A stepper motor stands behind an upright aluminium beam, 15 mm thick, and drives a ball screw in front of it by a toothed belt; this part holds the motor. The motor has a 38.1 pilot and four M5 screws on a 47.14 square, weighs 0.8 kg and gives at most 1.2 N m on a pulley of 14.3 mm radius, 23 mm from its flange. With the belt fitted, its shaft lies 68 behind the beam's rear face, parallel to the beam's length. It must move 6 nearer for the belt to pass the pulley's flange, and 2 further away to tighten it. A sheet guard over the pulley is screwed on with four M4 screws, 40 apart along the belt and 82 across, the nearer two 25 behind the beam. The cabinet's rear cover is 105 behind the beam. 40 are made yearly.

The motor's torque pulls the belt with at most 1.2 / 0.0143 = 84 N, parallel to the plate and 19 beside its middle. That bends it with 1.6 N m, which is little for 8 mm of 6061. The thickness serves the threads: two M4 screws come through the beam into the plate's edge, 80 apart, and have 2 of metal on each side.

The plate is 101 x 96, which leaves 4 to the rear cover. Both faces and all the slots are milled, then the threads in the edge that stands on the beam.

The motor slides by 8 in all. Its pilot runs in a slot 38.5 wide and its screws in four slots of 5.5, in a pattern centred 66 behind the beam. From the working place at 68, this gives the 6 inward and 2 outward. The pilot's slot keeps the motor in line while the belt is tightened.

Four M4 threads through the plate take the guard.

CAD program (OpenSCAD, mm):

```openscad
// Traverse motor plate.

$fn = 96;
eps = 0.01;

function row(count, pitch, middle = 0) =
    [for (k = [0 : count - 1]) middle + (k - (count - 1) / 2) * pitch];

THREAD_PITCH = 0.7;  // M4
CLEARANCE = 5.5;  // M5

PLATE = 12;  // the beam's thickness behind the seats of the ball screw's supports
SUPPORT_AXIS = 25;  // from these seats forward to the screw's axis
N23_HOLES = row(2, 47.14);
N23_PILOT = 38.1;
BELT_PITCH = 3;
BELT_TEETH = 100;
PULLEY_TEETH = 30;
BELT_SPAN = (BELT_TEETH - PULLEY_TEETH) * BELT_PITCH / 2;
BEAM_T = 15;
DRIVE_PLATE_T = 8;
DRIVE_PLATE_L = 101;
DRIVE_PLATE_H = 96;
BELT_SLACK = 6;    // the motor slides in until the belt passes its pulley's flange,
BELT_TAKE_UP = 2;  // and out to tighten it
DRIVE_PLATE_BOLT_D = 4;
DRIVE_PLATE_BOLT_L = 20;
DRIVE_PLATE_BOLT_SINK = 4.5;  // depth of the counterbore
DRIVE_PLATE_BOLTS = row(2, 80);
BELT_GUARD_HOLES = row(2, 82);
PULLEY_GUARD_Y = 1;
PULLEY_GUARD_BOLT_D = 4;

motor = BELT_SPAN - SUPPORT_AXIS - PLATE + (BELT_TAKE_UP - BELT_SLACK) / 2;
travel = BELT_SLACK + BELT_TAKE_UP;

module slot(length, d) {
    hull()
        for (x = [-length / 2, length / 2])
            translate([x, 0]) circle(d = d);
}

module blind_thread(d, depth) {
    translate([0, 0, -eps]) {
        cylinder(d = d, h = depth + eps);
        cylinder(d = d - THREAD_PITCH, h = depth + 3 * THREAD_PITCH + eps);
    }
}

module profile() {
    difference() {
        translate([0, -DRIVE_PLATE_H / 2]) square([DRIVE_PLATE_L, DRIVE_PLATE_H]);

        // the motor slides in slots to tighten the belt
        translate([motor, 0]) slot(travel, N23_PILOT + 0.4);
        for (a = N23_HOLES, b = N23_HOLES)
            translate([motor + a, b]) slot(travel, CLEARANCE);

        // tapped holes for the pulley guard
        for (x = [24, 64], y = BELT_GUARD_HOLES)
            translate([PULLEY_GUARD_Y + x, y]) circle(d = PULLEY_GUARD_BOLT_D);
    }
}

difference() {
    rotate([90, 0, 90])
        linear_extrude(height = DRIVE_PLATE_T, center = true) profile();

    // tapped holes for the screws through the beam
    grip = BEAM_T - DRIVE_PLATE_BOLT_SINK;
    for (z = DRIVE_PLATE_BOLTS)
        translate([0, 0, z]) rotate([-90, 0, 0])
            blind_thread(DRIVE_PLATE_BOLT_D, ceil(DRIVE_PLATE_BOLT_L - grip + 1.5 * THREAD_PITCH));
}
```
